- A split brush roller has two halves that may turn opposite ways. This piece keeps them in line and lets each turn freely.
- Datum: mid-length of the roller, on its axis.
- Each half is an ABS sleeve that starts 2.1 mm from the middle. Its bore narrows from 21.5 mm there to 20.6 mm at 50 mm. A boss 6.6 mm across stands in it from 53 mm on.
- The outer ends of both halves run in bearings about 85 mm from the middle.
- Inside, it must hold a foam cord of 17 x 98 mm that adds lift.
- Worst load: 44 N at the middle, when the robot is set down on its nose.
- About 100 rpm in sandy, treated water up to 40 °C.
- One per robot, 30,000 a year.

The halves need a common spine that fixes neither of them, so this is a loose tube, captive between the two sleeves. Acetal slides well on ABS with only water between them.

The tube is 100 mm long and stops 3 mm short of the boss in each bore. Outside it tapers from 21.1 to 20.2 mm, matching the sleeves with about 0.2 mm of play all round. This taper is also the draft for a mould parted at the middle.

A collar 42 mm across and 2.8 mm thick separates the halves. The bore widens from 16 to 17 mm, so the foam goes in easily and is gripped further in.

Set down on its nose, the robot bends the middle with 22 x 85 = 1870 N mm. The section there has 617 mm³, so the stress is 3 MPa.

CAD program (build123d, mm):

```python
"""Roller support. One tube under both roller halves, with a collar between them."""

import math
from build123d import *

ON = "on"  # third word of a point that a smooth curve runs through; a number there rounds a corner
SUPPORT_R = 10
SUPPORT_END = 50
COLLAR_R = 21


def grown(points, by):
    """The points of a closed outline, moved outward."""
    flat = [Vector(*p[:2]) for p in points]
    hand = math.copysign(1, sum(a.cross(b).Z for a, b in zip(flat, flat[1:] + flat[:1])))
    out = []
    for k, p in enumerate(points):
        a, b = (flat[k] - flat[k - 1]).normalized(), (flat[(k + 1) % len(flat)] - flat[k]).normalized()
        normal = Vector(a.Y + b.Y, -a.X - b.X) * hand
        q = flat[k] + (normal.normalized() if ON in p else normal / (1 + a.dot(b))) * by
        rounding = p[2:] if len(p) < 3 or p[2] in (ON, 0) else [max(p[2] + by * math.copysign(1, a.cross(b).Z * hand), 0.3)]
        out.append((q.X, q.Y, *rounding))
    return out


def outline(points, grow=0.0):
    """A closed wire of lines, rounded corners and smooth curves."""
    points = grown(points, grow) if grow else points
    flat = [Vector(*p[:2]) for p in points]
    edges, run = [], []
    for k in range(len(points) + 1):
        p, here = points[k % len(points)], flat[k % len(points)]
        if ON in p:
            run.append(here)
            continue
        come = go = here
        if len(p) > 2 and p[2]:
            a, b = (flat[k - 1] - here).normalized(), (flat[(k + 1) % len(flat)] - here).normalized()
            half = math.radians(a.get_angle(b)) / 2
            come, go = (here + d * (p[2] / math.tan(half)) for d in (a, b))
            middle = here + (a + b).normalized() * (p[2] / math.sin(half) - p[2])
        if run:
            edges.append(Edge.make_spline([*run, come]) if len(run) > 1 else Edge.make_line(run[0], come))
        if come != go and k < len(points):
            edges.append(Edge.make_three_point_arc(come, middle, go))
        run = [go]
    return Wire(edges)


half = [(SUPPORT_R - 2, 0), (COLLAR_R, 0), (COLLAR_R - 0.2, 1.4, 0.8), (14, 1.4), (13.5, 1.8), (SUPPORT_R + 0.55, 1.8), (SUPPORT_R + 0.1, SUPPORT_END - 0.6), (SUPPORT_R - 0.4, SUPPORT_END), (SUPPORT_R - 1.5, SUPPORT_END)]
with BuildPart() as support:
    with BuildSketch(Plane.XZ):
        add(Face(outline(half)))
    revolve(axis=Axis.Z)
    mirror(about=Plane.XY)

result = support.part
```
